A hydraulic cylinder on a subsea arm has both ports at one end. Oil for its far side therefore runs between the barrel and an inner tube, and that tube is your part. The piston slides in it.

The piston suits a 25 mm bore, is 14 mm long and travels 102 mm. The barrel's bore is 32 mm. At each end a plug enters the tube with a 24.94 mm spigot, 7.5 mm long. The shoulders behind the spigots are 131 mm apart. The plugs must tighten on the barrel and never on your part. One spigot carries an O-ring that stands 0.5 mm proud and must go in uncut.

Pressure is up to 207 bar, inside or outside, with the other side drained. Oil is mineral. We build 30 a year.

The harder case is pressure outside. With 25 mm inside and 30 mm outside, the bore sees 2 x 20.7 x 900/(900 - 625) = 135 MPa of hoop compression, and 316 has about 205 MPa proof. The 2.5 mm wall still leaves a ring gap of 1 mm in the barrel, or 97 mm² for the oil.

It is cut from tube, then reamed, chamfered and honed, since a piston seal needs a smooth, round bore. The bore runs straight through, so the hone can leave at both ends.

The length is 130.4 mm. Between shoulders 131 mm apart that leaves 0.6 mm of float, so the plugs can't clamp it.

Each mouth opens by 0.9 mm a side on a 30° slope. An O-ring 0.5 mm proud meets the slope and no edge. At the mouth 1.6 mm of wall remains. Both ends are alike, so the tube can't be fitted the wrong way round.

The part in CadQuery (millimetres):

```python
"""Slew liner."""

import math
import cadquery as cq

END_PLAY = 0.3  # at each end of the tube, before the plug's shoulder
RAMP, RAMP_ANGLE = 0.9, 30  # lead-in for a seal, a side: an O-ring stands 0.5 proud, and meets the slope and no edge
RAMP_L = RAMP / math.tan(math.radians(RAMP_ANGLE))
BORE = 25
SLEW_STROKE = 102
LINER_D = 30  # oil reaches the rod side round the liner, which has end play, so that cap and gland tighten on the barrel alone
PLUG_STOP = 17.5
PLUG_L = 25
PISTON_L = 14


def profile(*points):
    """Half section of a turned shape along Z, through points (diameter, z)."""
    return cq.Workplane("XZ").polyline([(d / 2, z) for d, z in points]).close()


stroke = SLEW_STROKE

length = stroke + PISTON_L + 2 * (PLUG_L - PLUG_STOP - END_PLAY)
tube = profile(
    (LINER_D, 0),
    (LINER_D, length),
    (BORE + 2 * RAMP, length),
    (BORE, length - RAMP_L),
    (BORE, RAMP_L),
    (BORE + 2 * RAMP, 0),
).revolve(360, (0, 0, 0), (0, 1, 0))

result = tube
```
